We need something to hold a battery pack down in a robotic mower's chassis. The pack is 96 × 70 × 22 mm, weighs 370 g and lies flat in a shallow cradle that already stops it sliding. Take the pack's top face as the datum. Two bosses stand beside its short ends, 58 mm either side of its middle, with their tops level with that face. Each is 8.6 mm across and takes a 4.2 mm thread-forming screw. If the machine is dropped upside down, reckon on 20 g, so the pack pushes upward with about 75 N. It's dry inside. We build 40,000 machines a year with one pack each.

The job is a beam over a 116 mm span, pushed up in the middle. With all 75 N at the centre, the moment is 75 × 116 / 4 = 2,200 N mm. A flat strip 22 wide and 3 thick would see about 66 MPa, too near what a moulded PP-GF30 part should carry.

So I turn its edge up: a 3 mm floor with a rim 5 mm high and about 2.5 thick all round. That brings the stress down to about 30 MPa for little extra plastic. The underside stays flat and lies on both the pack and the bosses.

The ends are round about the two 4.6 mm screw holes, and the screw heads sit inside the rim. The rim's faces draft 1°, so a plain two-plate injection mould makes it with no slides.

The model, in build123d:

```python
"""Battery strap."""

from build123d import *

LARGE = (4.2, 3.3, 4.6, 8.6)
DRAFT = 1.0
STRAP_PITCH = 116
LOW = (Align.CENTER, Align.CENTER, Align.MIN)


def pairs(places):
    """Each place and its mirror image."""
    return [(side * p[0], *p[1:]) for p in places for side in (1, -1)]


with BuildPart() as strap:
    with BuildSketch():
        SlotCenterToCenter(STRAP_PITCH, 22)
    extrude(amount=8, taper=DRAFT)
    with BuildSketch(Plane.XY.offset(3)):
        SlotCenterToCenter(STRAP_PITCH, 16.6)
    extrude(amount=5, taper=-DRAFT, mode=Mode.SUBTRACT)
    with Locations(*pairs([(STRAP_PITCH / 2, 0)])):
        Cylinder(LARGE[2] / 2, 3, align=LOW, mode=Mode.SUBTRACT)

result = strap.part
```
